This plate joins everything on a cutting table's torch carriage (5 kg), which rolls along a beam. x counts from its middle, z from the beam's axis. Its rear face is 16 mm from the beam.

Rear:
- Upper rollers, M6: x = ±28, z = 53.5.
- Lower rollers, x = ±46, z = -53.5, on eccentrics: 0.75 mm throw, 10 mm spigot 4 mm long, M6 bolt from the front.
- Wipers, M6: x = 0, z = ±53.5.
- Motor mount, M5 from the front: x = ±50, z = 87.5.
- Stop block, M5 from the front: x = -52 and -26, z = -21.

Front:
- Lifter, M5: x = ±15, z = 11 and 70. Its flat base covers x = ±42.5 from z = -34 up.

The torch hangs 114 mm before the front face; the guide rods' line is 25 mm behind the rear face. Stay within x = ±83, for the uprights, and above z = -102, for the sheet. 500 a year.

Parts are screwed to both faces, and the rollers' axles must stand square to one of them. That suits a flat plate of 6061, milled to outline and drilled: 120 x 174 x 15 mm.

- **Thickness:** the stop block's inner screw lies under the lifter's base, so its head has to vanish. M5 heads are 5 mm high and sit in recesses 6 mm deep, which leaves 9 mm to clamp.
- **Load:** if all 50 N hung at the torch, the moment at the rods would be 50 × 154 = 7,700 N mm. Across the row of three M6 holes that is 7,700 / (102 × 15² / 6) = 2 MPa.
- **Eccentrics:** their 10 mm seats are 5 mm deep and lie 0.75 mm beside the rollers' nominal axes, so a turn moves a roller up or down. The bolt swings with it, and needs 6 + 2 × 0.75 = 7.5 mm; the hole is 7.7 mm.
- **Outline:** it runs from z = -74 to 100, 28 mm above the lower limit, and ends 23 mm inside the uprights' limit on each side.

The model, in CadQuery:

```python
"""Carriage plate. The front face on y = 0, the beam's axis on z = 0."""

import cadquery as cq

BOTH = (-1, 1)
CLEAR = {2: 2.4, 3: 3.4, 4: 4.5, 5: 5.5, 6: 6.6, 8: 9, 12: 13}  # clearance holes
HEAD_ROOM = {3: 6.5, 4: 8, 5: 10, 6: 13}  # counterbores
ROD_D = 8
ROD_Z = 39
BUFFER_Z = 21
ROLLER_ROOT = 21
ROLLER_Z = ROD_Z + ROD_D / 2 + ROLLER_ROOT / 2
CHEEK_T = 10
ECCENTRIC_D = 10
ECCENTRIC_OFF = 0.75
ECCENTRIC_SPIGOT = 4
ECCENTRIC_HOLE = 7.7
BEAM_Z = 1130
CARRIAGE_W = 120
CARRIAGE_T = 15
CARRIAGE_LOW = 1056
CARRIAGE_TOP = 1230
UPPER_ROLLER, LOWER_ROLLER = 28, 46
MOUNT_T = 25
MOUNT_SCREWS = (-50, 50)
DOG_SCREWS = (-52, -26)
LIFTER_BOLTS = [(s * 15, z) for s in BOTH for z in (1141, 1200)]

eccentrics = [(s * LOWER_ROLLER - ECCENTRIC_OFF, -ROLLER_Z) for s in BOTH]
screws = [(x, CARRIAGE_TOP - MOUNT_T / 2 - BEAM_Z) for x in MOUNT_SCREWS] + [(x, -BUFFER_Z) for x in DOG_SCREWS]

spigots = (
    cq.Workplane("XZ", origin=(0, CARRIAGE_T, 0))
    .pushPoints(eccentrics)
    .circle(ECCENTRIC_D / 2)
    .extrude(ECCENTRIC_SPIGOT + 1)
)

result = (
    cq.Workplane("XZ")
    .moveTo(0, (CARRIAGE_LOW + CARRIAGE_TOP) / 2 - BEAM_Z)
    .rect(CARRIAGE_W, CARRIAGE_TOP - CARRIAGE_LOW)
    .extrude(-CARRIAGE_T)
    .pushPoints([(s * UPPER_ROLLER, ROLLER_Z) for s in BOTH])
    .hole(6)
    .pushPoints(eccentrics)
    .cboreHole(ECCENTRIC_HOLE, HEAD_ROOM[6], CARRIAGE_T - CHEEK_T)
    .cut(spigots)
    .pushPoints(screws)
    .cboreHole(CLEAR[5], HEAD_ROOM[5], 6)
    .pushPoints([(x, z - BEAM_Z) for x, z in LIFTER_BOLTS])
    .hole(5)
    .pushPoints([(0, s * ROLLER_Z) for s in BOTH])  # for the wipers
    .hole(6)
)
```
